This part closes the open end of a hollow plastic arm on the right of a self-driving cleaner, and aims two sensors. The arm ends in two flat faces that meet in a level crease: the upper leans 3.6° inward, and the lower turns under by a further 54.4°. Take the crease below the camera as datum. The camera, 32 mm round with two M3 threads 40 mm apart and 8 mm below its axis, looks out through the upper face, 51 mm above the crease. A depth sensor looks out through the lower face, 23 mm further back and 25 mm below the crease; its window is 29.4 × 25.4 mm, stands 1.5 mm proud and has M3 threads 40 mm apart. The arm's opening reaches from 26 mm ahead to 50 mm behind, 70 mm up the upper face and 46 mm down the lower face. Its upper corners are cut off, and from 9 mm above the crease downwards it begins only 4 mm ahead. At the rear a third flat face cuts off the lower one and falls away from it by 20°; the edge between them runs from 72 mm behind at the crease to 6 mm behind, 72 mm down. It is indoor equipment, built 300 times a year.

Both viewing angles depend on one crease, so one sheet with one bend keeps them true to each other. I use 2 mm DC01, laser cut, bent by 54.4° and powder coated.

The camera passes through a 32.4 mm hole. The depth sensor looks through a 30 × 26 mm window. Its glass stands 1.5 mm proud in a 2 mm sheet, so it ends 0.5 mm below the surface and is not the first thing to be scratched. M3 screws hold both sensors from outside.

The outline overlaps the opening all round and has its corners rounded off at the top. The lower leaf runs 72 mm from the crease, 26 mm past the opening. Two M4 screws fix the plate to the arm in that strip, on the underside where they hardly show. They sit close together, so the flat faces of the arm have to support the rest. At the rear of the lower leaf they can't: the leaf runs on flat where the arm falls away, which leaves a gap of 5 to 6 mm at the opening's lower corner, and a square corner would stand 18 mm off the arm. So I give that corner a radius of 50 mm. It then stands 11 mm off at most, where a radius of 20 mm would leave 15 mm, and the leaf still reaches more than 10 mm past the opening's corner. A 20° wedge of soft closed-cell foam, glued inside the leaf after coating, fills the gap round the opening. It grows from nothing at the edge between the arm's two lower faces to 11 mm at the rounded corner, and is soft enough to leave the plate resting on the flat faces.

The model, in OpenSCAD:

```openscad
/*
Camera plate right, drawn for the left side and then mirrored.

The axes are the machine's: x to its left, y to the rear, z up from the floor.
The crease below the camera, the brief's datum, lies at (-352, -490, 1103).
*/

$fn = 192;
EPS = 0.01;

CLEAR_3 = 3.4;
CLEAR_4 = 4.5;
SIDES = [1, -1];

PLATE_T = 2;
BEND_R = 2;
TIP_X = 352;
TIP_Z = 1103;
TIP = [95, 6];        // the way the arm's upper face looks, in x and z
UNDER = [79, -97];
SIDE_EYE = [-490, 51, 0];
SIDE_DEPTH_CAMERA = [-467, -25, 0];
EYE_SCREWS = [for (s = SIDES) [s * 20, -8]];
MODULE_SCREWS = [for (s = SIDES) [s * 20, 0]];
FLANGE_SCREWS = [[-494, -54], [-482, -64]];
REAR_CORNER = [-416, -72];
REAR_CORNER_R = 50;

function unit(v) = v / norm(v);
function left(v) = [-v[1], v[0]];

// The points of a corner at p, between its neighbours a and b, rounded by r.
function corner(a, p, b, r) =
    r == 0 ? [p] :
    let (
        u = unit(a - p),
        v = unit(b - p),
        half = acos(u * v) / 2,
        centre = p + unit(u + v) * r / sin(half),
        first = p + u * r / tan(half) - centre,
        start = atan2(first[1], first[0]),
        sweep = -sign(cross(u, v)) * (180 - 2 * half),
        n = ceil($fn * abs(sweep) / 360)
    )
    [for (i = [0:n]) centre + r * [cos(start + sweep * i / n), sin(start + sweep * i / n)]];

// A polygon with rounded corners, one radius for each.
module outline(points, radius) {
    n = len(points);
    polygon([
        for (k = [0:n - 1])
            each corner(points[(k + n - 1) % n], points[k], points[(k + 1) % n], radius[k])
    ]);
}

// Places things on a leaf of the plate: x to the rear, y up the leaf, z out of it.
module on_leaf(way) {
    translate([TIP_X, 0, TIP_Z])
        rotate([0, -atan2(way[1], way[0]), 0])
            rotate([90, 0, 90])
                children();
}

module holes(places, d) {
    for (p = places)
        translate([p[0], p[1], -EPS])
            cylinder(d = d, h = PLATE_T + 2 * EPS);
}

// The edge of the bent sheet, in x and z.
module folded() {
    tip = [TIP_X, TIP_Z];
    a = unit(TIP);
    b = unit(UNDER);
    top = tip + 90 * left(a);
    end = tip - 72 * left(b);
    outline(
        [top, tip, end, end + PLATE_T * b, tip + (a + b) * PLATE_T / (1 + a * b), top + PLATE_T * a],
        [0, BEND_R, 0, 0, BEND_R + PLATE_T, 0]
    );
}

module rear_corner_cut() {
    r = REAR_CORNER_R;
    translate([REAR_CORNER[0] - r, REAR_CORNER[1] + r, -EPS])
        linear_extrude(PLATE_T + 2 * EPS)
            difference() {
                translate([0, -r - EPS])
                    square(r + EPS);
                circle(r);
            }
}

module camera_plate_left() {
    difference() {
        intersection() {
            translate([0, -410, 0])
                rotate([90, 0, 0])
                    linear_extrude(130)
                        folded();
            on_leaf(TIP)
                translate([0, 0, -80])
                    linear_extrude(85)
                        outline(
                            [[-503, -70], [-416, -70], [-416, 11], [-486, 86], [-534, 56], [-503, 11]],
                            [0, 0, 0, 22, 24, 0]
                        );
        }

        on_leaf(TIP)
            translate(SIDE_EYE) {
                holes([[0, 0]], 32.4);
                holes(EYE_SCREWS, CLEAR_3);
            }

        on_leaf(UNDER) {
            // the lower leaf's rear corner, where the arm falls away; a foam wedge, glued inside after coating, fills the gap
            rear_corner_cut();
            holes(FLANGE_SCREWS, CLEAR_4);
            translate(SIDE_DEPTH_CAMERA) {
                holes(MODULE_SCREWS, CLEAR_3);
                translate([0, 0, -1])
                    linear_extrude(PLATE_T + 2)
                        offset(r = 2)
                            square([30 - 4, 26 - 4], center = true);
            }
        }
    }
}

mirror([1, 0, 0])
    camera_plate_left();
```
